A robot's swivel motor drives a hollow reducer through one pair of spur gears. This is the large one. Heights are from the face of the reducer's input sleeve.

- The sleeve has a spigot of 99.96 and a face 138 across, with six M6 threads, 16 deep, on a 122 circle.
- The pinion has 22 teeth of module 2.5, from −2.5 to +25.5, with its axis 140 away.
- A housing boss, 116 across, stands still above the sleeve from +27 on.
- Motor torque: 16.7 N m rated, 42 at peak, reversing with each move; pinion up to 3,900 rpm.
- It runs in grease, and must come off for repair.
- Yearly need: 1,200.

A centre distance of 140 with 22 teeth of module 2.5 leaves 90 teeth for the wheel. At peak the tooth force is 42 / 0.0275 = 1,530 N. On a width of 24 that bends a tooth by roughly 1,530 / (24 × 2.5 × 0.44) = 58 MPa, which is little. Wear from constant reversing counts for more, so the wheel is 16MnCr5, hobbed and case-hardened. Hardening warps it a little, and at 3,900 rpm the teeth meet at 11 m/s, so the flanks are ground afterwards. Its bore of 100 is ground too, to run true on the spigot.

The width of 24 lies wholly within the pinion's 28, so height errors don't shorten the contact. Six M6 screws drive it by friction. Their heads are sunk 7 deep, because on top of the wheel they would reach 30 and strike the boss at 27. Two holes of 8.5, opposite each other, take a puller.

The model, in FreeCAD:

```python
"""Swivel wheel."""

import math
import FreeCAD as App
import Part
from FreeCAD import Vector

LEAD = 0.8  # lead-in of seats
CLEARANCE = {3: 3.4, 4: 4.5, 5: 5.5, 6: 6.6, 8: 9, 10: 11, 12: 13.5, 16: 17.5, 20: 22}
COUNTERBORE = {3: 6.5, 4: 8, 5: 10, 6: 11, 8: 15, 10: 18, 12: 20, 16: 26, 20: 33}


def evenly(count):
    return [(k + 0.5) * 360 / count for k in range(count)]


def ring(z, circle, angles):
    return [polar(circle / 2, a) + Vector(0, 0, z) for a in angles]


def polar(radius, angle):
    return Vector(radius * math.cos(math.radians(angle)), radius * math.sin(math.radians(angle)), 0)


def drilled(places, d, depth):
    return [Part.makeCylinder(d / 2, depth, place, Vector(0, 0, -1)) for place in places]


def sunk(places, size, over):
    """Counterbores or spot faces for the heads of screws of that size."""
    return [Part.makeCylinder(COUNTERBORE[size] / 2, over, place) for place in places]


SWIVEL_MODULE = 2.5
WHEEL_TEETH = 90
BACKLASH = 0.12
WHEEL_W = 24
WHEEL_CIRCLE = 122
WHEEL_PILOT = 100


def involute(angle):
    return math.tan(angle) - angle


def half_tooth(module, teeth, radius, backlash):
    """Half the angle that a tooth of 20 degrees takes up at that radius."""
    pitch, pressure = module * teeth / 2, math.radians(20)
    return (math.pi * module / 2 - backlash) / (2 * pitch) + involute(pressure) - involute(math.acos(min(pitch * math.cos(pressure) / radius, 1)))


def spline(points):
    curve = Part.BSplineCurve()
    curve.interpolate(points)
    return curve.toShape()


def spur_face(module, teeth):
    """Involute teeth, the first on +x."""
    pitch = module * teeth / 2
    root, foot, tip = pitch - 1.25 * module, max(pitch - 0.95 * module, pitch * math.cos(math.radians(20))), pitch + module
    radii, step, edges = [foot + (tip - foot) * k / 4 for k in range(5)], 360 / teeth, []
    half = [math.degrees(half_tooth(module, teeth, r, BACKLASH)) for r in radii]
    fillet_angle = half[0] + math.degrees(0.2 * module / root)
    for k in range(teeth):
        rising = [polar(r, k * step - h) for r, h in zip(radii, half)]
        falling = [polar(r, k * step + h) for r, h in zip(radii, half)]
        before = polar(root, k * step - fillet_angle)
        after = polar(root, k * step + fillet_angle)
        following = polar(root, (k + 1) * step - fillet_angle)
        edges += [
            spline([before] + rising),
            Part.Arc(rising[-1], polar(tip, k * step), falling[-1]).toShape(),
            spline(falling[::-1] + [after]),
            Part.LineSegment(after, following).toShape(),
        ]
    return Part.Face(Part.Wire(edges))


def hub_bore(d, length, lead):
    section = [(0, 0), (d / 2 + lead, 0), (d / 2, lead), (d / 2, length - lead), (d / 2 + lead, length), (0, length), (0, 0)]
    profile = Part.Face(Part.makePolygon([Vector(r, 0, z) for r, z in section]))
    return profile.revolve(Vector(0, 0, 0), Vector(0, 0, 1), 360)


WHEEL_GRIP, PULLER_HOLES = 17, [(-85, 0), (85, 0)]
WHEEL_CUTS = (
    drilled(ring(WHEEL_W, WHEEL_CIRCLE, evenly(6)), CLEARANCE[6], WHEEL_W)
    + drilled([Vector(x, y, WHEEL_W) for x, y in PULLER_HOLES], 8.5, WHEEL_W)
    + sunk(ring(WHEEL_GRIP, WHEEL_CIRCLE, evenly(6)), 6, WHEEL_W - WHEEL_GRIP)
)

wheel = spur_face(SWIVEL_MODULE, WHEEL_TEETH).extrude(Vector(0, 0, WHEEL_W))
wheel = wheel.cut(hub_bore(WHEEL_PILOT, WHEEL_W, LEAD))
wheel = wheel.cut(WHEEL_CUTS)

result = wheel
Part.show(result)
```
